Four horizontal bars run front to back along the sides of a glass drying cabinet, 4,000 a year, and each holds the edges of two 3.3 mm panes at right angles. Measured from the bar's axis and mid-length, each pane's middle plane lies 5.25 mm outward and its edge starts 12.5 mm away; the panes need at least 1.3 mm of silicone on each face and 6 mm of lap, carried on round the corners into the next bars. The ends seat on 20 mm cube corner blocks 311 mm apart, whose spigots are 22 mm long and 16.5 mm square over crushable ribs. Shelf uprights with 1 mm tabs are fixed to the inner face, 10 mm from the axis, by 3.2 mm blind rivets at ±121 mm along and 5.5 mm towards the cabinet's mid-height, each loading an upper bar with up to 140 N.

The bar has to be a beam, a socket for two spigots and a frame for two panes. One extruded section in 6063 does all three; it is then sawn, mitred, drilled and anodised.

The core is a 20 mm square tube, flush with the corner blocks. Its 16.4 mm bore squeezes the 16.5 mm ribs by 0.1 mm. Two pairs of lips, 1.5 mm thick and 10 mm long, form 6.5 mm grooves at right angles. Each leaves 1.6 mm for silicone on both faces of the glass and laps it by 7.5 mm. The lips are mitred at the ends so that the grooves run on round the corner; the tube itself is cut square to seat on the block.

Two 3.3 mm holes go through the inner wall only. With 140 N at each, 34.5 mm from the seats, the tube sees 140 x 34.5 / 730 = 6.6 MPa, so the 1.8 mm wall has ample strength.

The model, in CadQuery:

```python
"""Side bar."""

import cadquery as cq

DEPTH = 375
TUBE, LIP, EDGE_R = 20, 10, 0.5
DOOR_GAP = 4
WALL, LIP_T = 1.8, 1.5
GLASS = 3.3
BED = 1.6
GROOVE = GLASS + 2 * BED
BORE = TUBE - 2 * WALL
BODY_D = DEPTH - TUBE - DOOR_GAP
SPAN_Y = BODY_D - 2 * TUBE
UPRIGHT_Y = 121
RIVET_HOLE = 3.3
UPRIGHT_RIVET_IN = 4.5


def profile_points():
    """Square tube with a glazing groove along its -y face, and with a second one along its -x face."""
    side, tip = TUBE / 2, TUBE / 2 + LIP
    lip_1 = -side + LIP_T
    lip_2 = lip_1 + GROOVE
    lips = [
        (tip, -side), (tip, lip_1), (side, lip_1),
        (side, lip_2), (tip, lip_2), (tip, lip_2 + LIP_T), (side, lip_2 + LIP_T),
    ]
    return [(-side, -side), *lips, (side, side), *((y, x) for x, y in reversed(lips))]


length = SPAN_Y

bar = (
    cq.Workplane("XY")
    .polyline(profile_points()).close()
    .moveTo(0, 0).rect(BORE, BORE)
    .extrude(length / 2, both=True)
    .edges("|Z").fillet(EDGE_R)
)

# mitres of the lips
for plane in ("XZ", "YZ"):
    mitres = (
        cq.Workplane(plane)
        .pushPoints([(TUBE / 2 + LIP, length / 2), (TUBE / 2 + LIP, -length / 2)])
        .polygon(4, 2 * LIP)
        .extrude(TUBE, both=True)
    )
    bar = bar.cut(mitres)

rivet_holes = (
    cq.Workplane("YZ", origin=(TUBE / 2, 0, 0))
    .pushPoints([(TUBE / 2 - UPRIGHT_RIVET_IN, z) for z in (-UPRIGHT_Y, UPRIGHT_Y)])
    .circle(RIVET_HOLE / 2)
    .extrude(-(WALL + EDGE_R))
)

result = bar.cut(rivet_holes)
```
